A drone's spray nozzle hangs below its motor, and this piece carries it and hides the last stretch of hose. Measure down from the top stop.

- Top: a socket of 14.1 mm bore covers the first 46 mm. An M3 set screw presses at 11 mm.
- Bottom: the nozzle body clamps round a 14 mm end, from 141 to 148 mm. Its tip is at 213 mm.
- A 6 mm hose comes down at a slant from the arm's inner side, reaches the outside of the piece at about 60 mm, and leaves through the bottom into the nozzle. It must not kink or chafe.
- A hand or a stem may push the tip with 50 N from any side.
- Constant contact with crop chemicals.
- 2,000 a year.

Both ends ask for 14 mm round, and the hose wants a hollow middle, so drawn tube is nearly finished when it is sawn to 148 mm. With a 1.5 mm wall its 11 mm bore takes the 6 mm hose freely. It is 6061, anodised against the chemicals.

The hose enters through one milled slot, in the inner wall only. The slot is 7.5 mm wide, which leaves 0.75 mm on each side of the hose, and 32 mm long, from 45 to 77 mm, so that the hose can slant in with an easy bend. Its ends are round. A hose that shakes with the motor will cross those 0.75 mm, and would chafe on edges as sharp as the cutter leaves them. So the slot's edges are rounded by 0.3 mm, inside and out, ahead of the anodising.

The slot is also the weak place, just under the socket. A push of 50 N at the tip bends it there with about 8 N m. With the slot cut away that gives roughly 95 MPa, less than half of yield, so no thicker wall is needed.

CAD program (CadQuery, mm):

```python
"""Nozzle rod."""

import cadquery as cq

ROD_D, ROD_WALL, ROD_L, ROD_SLOT = 14, 1.5, 148, (-61, 32, 7.5)  # slot: its middle, length, width
SLOT_EDGE = 0.3  # the radius on the slot's edges, inside and out, so that the hose doesn't chafe


def rod_slot():
    """The hose goes in here."""
    middle, length, width = ROD_SLOT
    return cq.Workplane("YZ").center(0, middle).slot2D(length, width, 90).extrude(-ROD_D)


rod = (
    cq.Workplane("XY")
    .circle(ROD_D / 2)
    .circle(ROD_D / 2 - ROD_WALL)
    .extrude(-ROD_L)
    .cut(rod_slot())
)

middle, length, width = ROD_SLOT
around_slot = cq.selectors.BoxSelector(
    (-ROD_D, -width, middle - length / 2 - 1),
    (-1, width, middle + length / 2 + 1),
)
rod = rod.edges("not |X").edges(around_slot).fillet(SLOT_EDGE)

result = rod
```
